This link joins the elbow drive of a small robot arm to its first wrist drive. The axes of its two ends are square to each other; where they cross is the datum, with z toward the elbow and x toward the wrist.

- Elbow end at z = 69: receives a spigot 79.9 across and 10 long, with an O-ring at its tip. Eight M3 countersunk screws enter radially 5 mm from the end, the first toward +x. A 3 mm dowel stands 1.5 proud at 22.5° toward +y. An 8 mm rubber band covers the screws.
- Wrist end at x = 172: enters a 63 mm socket, 10 deep. Six M3 radial screws lie 5 mm in, the first toward +z; the socket's 3.1 mm keyway is 30° from it toward +y. A 60 x 1 mm O-ring lies between the spigot's tip and the socket's floor.
- Adjoining outlines: 92 and 74 mm across.
- Peak moment 66 N m.
- Two wire bundles pass inside; the largest plug is 10.7 across.
- Milk splashes and wet cleaning.
- 600 a year.

The wire way turns through 90° inside a closed link, so no cutter can bore it from the ends. I cast the part in A356 in a gravity die, with a sand core for the way, and machine only the two joints.

The outside sweeps from 91 mm at the elbow to a 52 mm tube, then flares to 74 mm over the last 57 mm. The tube's wall is 4 mm, which leaves a 44 mm bore for the plugs. Its section modulus is 6730 mm³, so 66 N m gives 10 MPa.

The elbow socket is 80 mm across and 10 deep. Its floor seats the O-ring, a keyway takes the dowel, and a groove 8.2 wide and 1.1 deep holds the band over the countersunk screws.

The wrist spigot is 62.9 mm across and 9.8 long, so it stops 0.2 mm short of its socket's floor. A rebate round its tip leaves the 1 mm O-ring 0.8 mm, which squeezes it by a fifth. The spigot's wall is about 6.5 mm thick. The M3 holes run through it, so their screws need thread locker as a seal. Paint closes the cast surface for cleaning.

CAD program (build123d, mm):

```python
"""Forearm."""

import functools
from dataclasses import dataclass
from build123d import *

ELBOW_OFFSET = 123  # upper arm's centre line back to the forearm's
FOREARM = 230  # elbow drive's axis to the first wrist drive's
SEAM = 0.5  # running gap between two links
LEAD_IN = 0.5
SPIGOT_PLAY = 0.1  # taken off the diameter of a spigot, which countersunk radial screws centre
DOWEL_PRESS = 0.02  # a dowel's hole is reamed this much under
M3_CLEAR = 3.4
M3_CORE = 2.5
M3_COUNTERSINK = 7
SOCKET_DEPTH = 10
SCREW_RING = 5  # a socket's end to its radial screws, which the band hides
GROOVE_W, GROOVE_DEPTH = 8.2, 1.1
SEAM_RING_GAP = 0.8
REBATE_AT = SOCKET_DEPTH - SEAM_RING_GAP
KEY_D, KEY_L, KEY_PROUD = 3, 6, 1.5  # dowel that clocks each spigot
KEYWAY_W, KEYWAY_DEPTH, KEYWAY_L = 3.1, 2.8, 7
RADIAL_THREAD, RADIAL_DRILL = 6.5, 7.5
FLANGE_T = 3  # of bearing shield and motor case
BEARING_W, BEARING_LIP = 7, 1
BRAKE_T, BRAKE_SPIGOT, BRAKE_HUB = 12, 0.8, 3  # spigot and hub clamp the rear bearing's two rings
TUBE_AT = -6.5
TUBE_BEARING_W = 4
RING_PITCH, RING_TOP, RING_LIP = 0.5, 6.5, 1
TUBE_BEARING_AT = -3.5
OUTPUT_RING_AT = 0.7
RING_PILOT_L = 2
SPACER_L, PILLAR_L = 8, 20
BOARD_T = 1.6
CAP_H = 9
CAP_GAP = 0.3  # a cap stands on its three pillars, clear of the rim
ORING_CORD = 1.5


@dataclass(frozen=True)
class Size:
    """One of the three joint sizes. Stations ending in _at are measured from the output face toward the cap."""

    name: str
    r: float  # barrel
    wall: float
    face: float  # centre to the output face
    back: float  # centre to the top of the cap
    branch: float  # centre to the end of the branch
    gear: int  # catalogue size of the strain wave unit; this and all below
    gear_d: float
    cup_d: float
    spline_w: float
    roller_w: float
    brim_t: float
    output_circle: float
    screws: int  # in each ring
    gear_screw: int
    stator_l: float
    rotor_d: float
    series: str  # shaft bearings, inner seal and encoder rings come in two sizes
    journal: float
    brake: str
    brake_d: float

    neck_r = property(lambda s: s.r - 0.5)
    groove_r = property(lambda s: s.neck_r - GROOVE_DEPTH)
    socket_r = property(lambda s: s.r - 6)
    spigot_r = property(lambda s: s.socket_r - SPIGOT_PLAY / 2)
    rebate_r = property(lambda s: s.socket_r - 1.5)
    throat_r = property(lambda s: s.socket_r - 2)
    front = property(lambda s: SEAM - s.face)
    rim = property(lambda s: s.back - CAP_H - CAP_GAP)
    lip_seat_r = property(lambda s: s.r - 3)
    oring_seat_r = property(lambda s: s.r - 2)
    oring_bore = property(lambda s: 2 * (s.oring_seat_r - ORING_CORD))
    gear_circle = property(lambda s: s.gear_d - 6)
    spline_d = property(lambda s: s.gear_d - 20)
    stator_d = property(lambda s: s.gear_d - 20)
    case_d = property(lambda s: s.gear_d - 14)
    ledge_d = property(lambda s: s.gear_d - 12)
    bearing_d = property(lambda s: s.journal + 12)
    rotor_seat = property(lambda s: s.journal + 3)
    shaft_end = property(lambda s: s.journal - 0.5)
    shaft_flats = property(lambda s: s.journal - 2)
    ring_pilot = property(lambda s: s.shaft_flats + 1)
    shaft_bore = property(lambda s: s.tube_d + 1)
    tube_d = property(lambda s: s.journal - 5)
    tube_bore = property(lambda s: s.tube_d - 3)
    tube_thread = property(lambda s: s.tube_d - RING_PITCH)
    nose_d = property(lambda s: s.shaft_flats - 0.1)
    seal_d = property(lambda s: s.gear_d + 1)
    inner_seal_d = property(lambda s: s.shaft_flats + 6)
    shaft_bearing = property(lambda s: (s.journal, s.bearing_d, BEARING_W))
    tube_bearing = property(lambda s: (s.tube_d, 27 if s.series == "Large" else 21, TUBE_BEARING_W))  # 6704 and 6702
    brake_circle = property(lambda s: s.brake_d - 8)
    lead_x = property(lambda s: s.stator_d / 2 - 3)
    roller_at = property(lambda s: s.spline_w + 1)
    brim_at = property(lambda s: s.roller_at + s.roller_w)
    shield_at = property(lambda s: s.brim_at + s.brim_t)
    case_at = property(lambda s: s.shield_at + FLANGE_T)
    ledge_at = property(lambda s: s.case_at + FLANGE_T)
    front_bearing_at = property(lambda s: s.shield_at + BEARING_LIP)
    stator_at = property(lambda s: s.front_bearing_at + BEARING_W + 1)
    rear_bearing_at = property(lambda s: s.stator_at + s.stator_l + 0.7 + BEARING_LIP)
    brake_at = property(lambda s: s.rear_bearing_at + BEARING_W + BRAKE_SPIGOT)
    spacer_at = property(lambda s: s.brake_at + BRAKE_T)
    flats_at = property(lambda s: s.brake_at - BRAKE_SPIGOT - 0.2)
    pilot_at = property(lambda s: s.brake_at + BRAKE_HUB - 0.3)
    thread_at = property(lambda s: s.brake_at + BRAKE_HUB + RING_PILOT_L)
    shaft_end_at = property(lambda s: s.spacer_at + TUBE_BEARING_AT - 0.3)
    tube_thread_at = property(lambda s: s.spacer_at + OUTPUT_RING_AT + RING_PILOT_L)
    tube_end_at = property(lambda s: s.spacer_at + RING_TOP - RING_LIP)
    board_at = property(lambda s: s.spacer_at + SPACER_L)
    pillar_at = property(lambda s: s.board_at + BOARD_T)
    boss_l = property(lambda s: s.face + s.back - s.pillar_at - PILLAR_L)
    tube_l = property(lambda s: s.tube_end_at - TUBE_AT)


ELBOW = Size("Elbow", r=46, wall=4, face=54, back=62, branch=75, gear=17, gear_d=80, cup_d=44, spline_w=7.5,
             roller_w=16, brim_t=3, output_circle=54, screws=8, gear_screw=35, stator_l=20, rotor_d=37,
             series="Large", journal=25, brake="Elbow brake", brake_d=64)
WRIST = Size("Wrist", r=37.5, wall=4, face=48, back=62, branch=58, gear=14, gear_d=70, cup_d=36, spline_w=7,
             roller_w=14, brim_t=2.5, output_circle=44, screws=6, gear_screw=30, stator_l=18, rotor_d=32,
             series="Small", journal=20, brake="Small brake", brake_d=54)
SPIGOT_L, SPIGOT_WALL = 9.8, 6.5
LINK_WALL = 4
FORE_TOP = ELBOW_OFFSET - ELBOW.face
FORE_END = FOREARM - WRIST.branch
FORE_R, FORE_FLARE = 26, 115
FORE_BEND_Z, FORE_BEND_X = 56, 95  # where the swept elbow begins and ends
FORE_INSIDE = ((ELBOW.neck_r, FORE_BEND_Z), (ELBOW.neck_r, 36), (66, FORE_R), (FORE_BEND_X, FORE_R))
FORE_OUTSIDE = ((-ELBOW.neck_r, FORE_BEND_Z), (-ELBOW.neck_r, 0), (15, -FORE_R), (FORE_BEND_X, -FORE_R))
DOWN = (Align.CENTER, Align.CENTER, Align.MAX)


def outline(corners, plane=Plane.XZ):
    """A closed sketch through (u, v) corners. A third number rounds that corner, or chamfers it if negative."""
    with BuildSketch() as sketch:
        Polygon(*[corner[:2] for corner in corners], align=None)
        for u, v, size in (corner for corner in corners if len(corner) == 3):
            vertex = sketch.vertices().sort_by_distance((u, v, 0))[0]
            if size > 0:
                fillet(vertex, size)
            elif size < 0:
                chamfer(vertex, -size)
    return plane * sketch.sketch


def ring(bore, outside, z0, z1):
    """Half section of a plain ring."""
    return outline([(bore / 2, z0), (outside / 2, z0), (outside / 2, z1), (bore / 2, z1)])


def on_circle(d, count, z=0, start=0):
    """Places on a bolt circle."""
    return [Rot(0, 0, start + 360 * k / count) * Pos(d / 2, 0, z) for k in range(count)]


def radial(r, count, z=0, start=0):
    """Places round a cylinder, each with its z pointing outward."""
    return [place * Rot(0, 90, 0) for place in on_circle(2 * r, count, z, start)]


def drilled(d, depth, core=None, drill_depth=None):
    """Half section of a blind hole down from z = 0 with its drill point; a thread or reamed seat on a deeper core."""
    core, drill_depth = core or d, drill_depth or depth
    step = [(core / 2, -depth), (core / 2, -drill_depth)] if core < d else []
    return outline([(0, 0), (d / 2, 0), (d / 2, -depth), *step, (0, -drill_depth - 0.3 * core)])


@functools.cache
def blind_hole(*sizes):
    with BuildPart() as hole:
        revolve(drilled(*sizes), Axis.Z)
    return hole.part


def half_pitch(s):
    return 180 / s.screws


def dowel_seat(d, depth):
    """A blind hole, reamed for a dowel to be pressed in."""
    return blind_hole(d - DOWEL_PRESS, depth, d - 0.1, depth + 0.5)


@functools.cache
def socket_cuts(s):
    """What is cut from every socket, whose end lies at z = 0 with the metal below: band groove, keyway, screw holes."""
    with BuildPart() as cuts:
        revolve(ring(2 * s.groove_r, 2 * s.r + 2, -SCREW_RING - GROOVE_W / 2, -SCREW_RING + GROOVE_W / 2), Axis.Z)
        with BuildSketch(Plane.XY.rotated((0, 0, half_pitch(s)))):
            with Locations((s.socket_r, 0)):
                RectangleRounded(2 * KEYWAY_DEPTH, KEYWAY_W, 1.3)
        extrude(amount=-KEYWAY_L)
        with Locations(*radial(s.groove_r, s.screws, -SCREW_RING)):
            Cylinder(M3_CLEAR / 2, 5.5, align=DOWN)
            with Locations((0, 0, 0.05)):
                Cone(1, M3_COUNTERSINK / 2 + 0.05, M3_COUNTERSINK / 2 - 0.95, align=DOWN)
    return cuts.part


def socket_bore(s, plane):
    """Half section of a socket's bore with its lead-in, from the end at v = 0 downward."""
    return outline([(0, 0), (s.socket_r + LEAD_IN, 0), (s.socket_r, -LEAD_IN), (s.socket_r, -SOCKET_DEPTH),
                    (0, -SOCKET_DEPTH)], plane)


def spigot_corners(s, length):
    """From a spigot's lead-in over the O-ring's rebate to its end, as (r, distance from its root)."""
    return [(s.spigot_r, REBATE_AT, -0.4), (s.rebate_r, REBATE_AT, 0), (s.rebate_r, length, 0)]


@functools.cache
def spigot_holes(s):
    """The ring of M3 threads and the dowel's hole in every spigot, in the plane z = 0."""
    with BuildPart() as holes:
        with Locations(*radial(s.socket_r, s.screws)):
            add(blind_hole(3, RADIAL_THREAD, M3_CORE, RADIAL_DRILL))
        with Locations(*radial(s.socket_r, 1, start=half_pitch(s))):
            add(dowel_seat(KEY_D, KEY_L - KEY_PROUD))
    return holes.part


def forearm_loft(socket_r, wall, end_r, past):
    """Lofts through round sections: the socket, the two halves of the elbow, the tube and its flare."""
    curves = [Edge.make_bezier(*[(x, 0, z) for x, z in points]) for points in (FORE_INSIDE, FORE_OUTSIDE)]
    elbow, flare, tube_r = [], [], FORE_R - wall
    for t in (k / 12 for k in range(13)):
        a, b = (curve @ t for curve in curves)
        r = (a - b).length / 2 - wall - (ELBOW.neck_r - socket_r - wall) * (1 - t) ** 2
        elbow.append(((a + b) / 2, Vector(0, 1, 0).cross(a - b), r))
        flare.append(((FORE_FLARE + t * (FORE_END - FORE_FLARE), 0, 0), (1, 0, 0), tube_r + (end_r - tube_r) * t * t * (3 - 2 * t)))
    runs = [[((0, 0, FORE_TOP + past), (0, 0, -1), socket_r), elbow[0]], elbow[:7], elbow[6:], [elbow[-1], flare[0]], flare[::2]]
    if past:
        runs.append([flare[-1], ((FORE_END + past, 0, 0), (1, 0, 0), end_r)])
    with BuildPart() as body:
        for run in runs:
            loft([Face(Wire.make_circle(r, Plane(centre, x_dir=(0, 1, 0), z_dir=way))) for centre, way, r in run])
    return body.part


def forearm_skin():
    return forearm_loft(ELBOW.neck_r, 0, WRIST.neck_r, 0)


def forearm_room():
    """The cored way through the forearm, out past both ends."""
    return forearm_loft(ELBOW.throat_r, LINK_WALL, WRIST.socket_r - SPIGOT_WALL, 36)


FORE_SOCKET = Pos(0, 0, FORE_TOP)
FORE_SPIGOT = Pos(FORE_END, 0, 0) * Rot(0, -90, 0)

end = [(FORE_END + x, r, edge) for r, x, edge in spigot_corners(WRIST, SPIGOT_L)]
with BuildPart() as part:
    add(forearm_skin())
    revolve(outline([(FORE_END, 0), (FORE_END, WRIST.spigot_r), *end, (FORE_END + SPIGOT_L, 0)]), Axis.X)
    add(forearm_room(), mode=Mode.SUBTRACT)
    revolve(FORE_SOCKET * socket_bore(ELBOW, Plane.XZ), Axis.Z, mode=Mode.SUBTRACT)
    with Locations(FORE_SOCKET):
        add(socket_cuts(ELBOW), mode=Mode.SUBTRACT)
    with Locations(FORE_SPIGOT * Pos(0, 0, -SCREW_RING)):
        add(spigot_holes(WRIST), mode=Mode.SUBTRACT)

result = part.part
```
